A ball bearing, 50 × 65 × 7 mm, supports one side of the robot's wrist joint. It drops into a 65 mm seat, 7.4 mm deep, in the forearm's side face, and I need a part that keeps it there.

All sizes are from the joint's axis. The bearing must keep its 0.4 mm of end play, because the reducer opposite locates the joint. Thrust is therefore next to nothing. The wrist's trunnion turns inside the bearing and has a 54 mm rim that stands 1.8 mm out of the face. The face has three M3 tapped holes on a 74 mm circle, at 60°, 180° and 300°. A 5 mm stop pin is pressed in flush at 0° on the same circle, and it should not be able to work its way out. A cover goes over everything, and its gasket lies on the same face, from 40.3 mm radius outward. 500 robots a year, one each.

With almost no thrust to carry, a thin flat ring will do: 1.21 mm DC01 sheet, laser cut and zinc plated.

The bore is 61 mm. It overlaps the bearing's outer ring by 2 mm and clears the turning 54 mm rim by 3.5 mm. The ring lies on the forearm's face, not on the bearing, so the 0.4 mm of end play stays.

Outside it is 80 mm, which ends 0.3 mm inside the cover's gasket and leaves 1.3 mm of steel beyond the 3.4 mm screw holes. That width also covers the stop pin, which reaches from 34.5 to 39.5 mm in radius, so the pin is shut in without a part of its own. The three holes are evenly spaced and leave 0° free for it.

CAD program (OpenSCAD, mm):

```openscad
// J5 bearing retainer.
//
// Drawn with a screw hole at 0°. It is fitted turned by 60°, so that its holes
// meet the forearm's and solid metal covers the stop pin.

$fn = 192;

THIN_SHEET = 1.21;
CLEAR = 3.4;  // M3
J5_BEARING = [50, 65, 7];
J5_KEEP_PCD = 74;
count = 3;
outside = 80;

eps = 0.01;

module ring() {
    difference() {
        cylinder(h = THIN_SHEET, d = outside);
        translate([0, 0, -eps])
            cylinder(h = THIN_SHEET + 2 * eps, r = J5_BEARING[1] / 2 - 2);
        for (i = [0 : count - 1])
            rotate([0, 0, i * 360 / count])
                translate([J5_KEEP_PCD / 2, 0, -eps])
                    cylinder(h = THIN_SHEET + 2 * eps, d = CLEAR);
    }
}

ring();
```
